- Carries torque from a gearmotor's steel shaft into a polypropylene wheel on a robotic mower.
- Shaft: 12 mm, with two flats 10 mm apart. The flats begin at a shoulder, the datum, and run 27.5 mm outward. There a nut and washer close the assembly.
- Wheel: its central boss is 28 mm across and will be shaped inside to suit this part. It ends 4 mm from the datum, where it needs a face to rest on. Its socket may reach to 24.3 mm.
- Behind: the motor's housing ends 2 mm short of the datum.
- Torque: 6 N·m in steady climbing, 15 N·m in jolts, both ways, without play on the shaft.
- Wet grass and mud around it.
- Two per mower, so 80,000 a year.

Polypropylene can't bear on the shaft's flats: 15 N·m would press about 40 MPa into it. Aluminium can, so the hub takes the flats inside and offers the wheel something larger outside.

That is a hexagon, 20 mm across flats. Over its 20.3 mm length the same torque presses about 5.5 MPa on average into the plastic, and the 28 mm boss keeps a wall of some 2.5 mm at the corners. A flange 4 mm thick and 40 mm across gives the wheel its face to rest on.

At 80,000 a year die casting in A380 suits the shape. The hexagon tapers by 0.6° a side for the die and helps the wheel slide on. The bore is cast with a tapered core from each side, then broached. Its flats are 9.97 mm apart, a press fit of 0.03 mm that removes the play, while its round part, 12.1 mm, clears the shaft.

The model, in build123d:

```python
"""Drive hub."""

import math
from build123d import *

DRAFT = 1                      # degrees, where nothing else is said
HUB_FLATS, HUB_FLANGE, HUB_L, HUB_PRESS = 20, 4, 24.3, 0.03
SHAFT_D = 12
SHAFT_FLATS = 10


def tan(degrees):
    return math.tan(math.radians(degrees))


def polar(r, degrees, centre=(0, 0)):
    return centre[0] + r * math.cos(math.radians(degrees)), centre[1] + r * math.sin(math.radians(degrees))


def inset(corners, d):
    """The polygon with each side moved inward by d."""
    p = [Vector(c[0], c[1]) for c in corners]
    turn = math.copysign(1, sum(a.cross(b).Z for a, b in zip(p, p[1:] + p[:1])))
    normals = [Vector(0, 0, turn).cross((b - a).normalized()) for a, b in zip(p, p[1:] + p[:1])]
    moved = [q + (n + m) * (d / (1 + n.dot(m))) for q, n, m in zip(p, normals[-1:] + normals, normals)]
    return [(q.X, q.Y, *c[2:]) for q, c in zip(moved, corners)]


def outline(corners, z=0, d=0):
    """A closed outline at height z through corners (x, y, radius), moved inward by d; the radii follow."""
    p, n = [Vector(c[0], c[1], z) for c in inset(corners, d)], len(corners)
    turn, ends = math.copysign(1, sum(a.cross(b).Z for a, b in zip(p, p[1:] + p[:1]))), []
    for i, c in enumerate(corners):
        a, b = (p[i - 1] - p[i]).normalized(), (p[(i + 1) % n] - p[i]).normalized()
        r = max(c[2] - d * math.copysign(1, b.cross(a).Z * turn), 0.3) if len(c) > 2 and c[2] else 0
        half = math.acos(max(a.dot(b), -1)) / 2
        middle = p[i] + (a + b).normalized() * (r / math.sin(half) - r) if r else None
        ends.append((p[i] + a * (r / math.tan(half)), middle, p[i] + b * (r / math.tan(half)), r))
    edges = []
    for e, following in zip(ends, ends[1:] + ends[:1]):
        if e[3]:
            edges.append(Edge.make_three_point_arc(*e[:3]))
        edges.append(Edge.make_line(e[2], following[0]))
    return Wire(edges)


def stack(*wires):
    return Solid.make_loft(list(wires), ruled=True)


def hexagon(flats, r=0):
    return [(*polar(flats / math.sqrt(3), 60 * k), r) for k in range(6)]


def pad(corners, root, tip, d=0, draft=DRAFT):
    """A drafted prism that has the outline (moved inward by d) at height root, and narrows toward height tip."""
    return stack(outline(corners, root, d), outline(corners, tip, d + abs(tip - root) * tan(draft)))


def block(x0, x1, y0, y1, z0, z1):
    return Solid.make_box(x1 - x0, y1 - y0, z1 - z0, Plane((x0, y0, z0)))


def peg(at, d, root, tip, draft=DRAFT):
    """A drafted round boss or core pin at (x, y): d across at height root, narrowing toward height tip."""
    base, h = Plane((*at, root), z_dir=(0, 0, math.copysign(1, tip - root))), abs(tip - root)
    return Solid.make_cone(d / 2, d / 2 - h * tan(draft), h, base) if draft else Solid.make_cylinder(d / 2, h, base)


def bore(at, d, z0, z1):
    return peg(at, d, z0, z1, 0)


def flats(d, width, z0, z1):
    """A shaft's or bore's section with two flats."""
    return bore((0, 0), d, z0, z1) & block(-d, d, -width / 2, width / 2, z0, z1)


CUT = Mode.SUBTRACT
O = (0, 0)

with BuildPart() as hub:
    add([peg(O, 40, HUB_FLANGE, 0, 3), pad(hexagon(HUB_FLATS, 1), HUB_FLANGE, HUB_L, draft=0.6)])
    add(flats(SHAFT_D + 0.1, SHAFT_FLATS - HUB_PRESS, -1, HUB_L + 1), mode=CUT)

result = hub.part
```
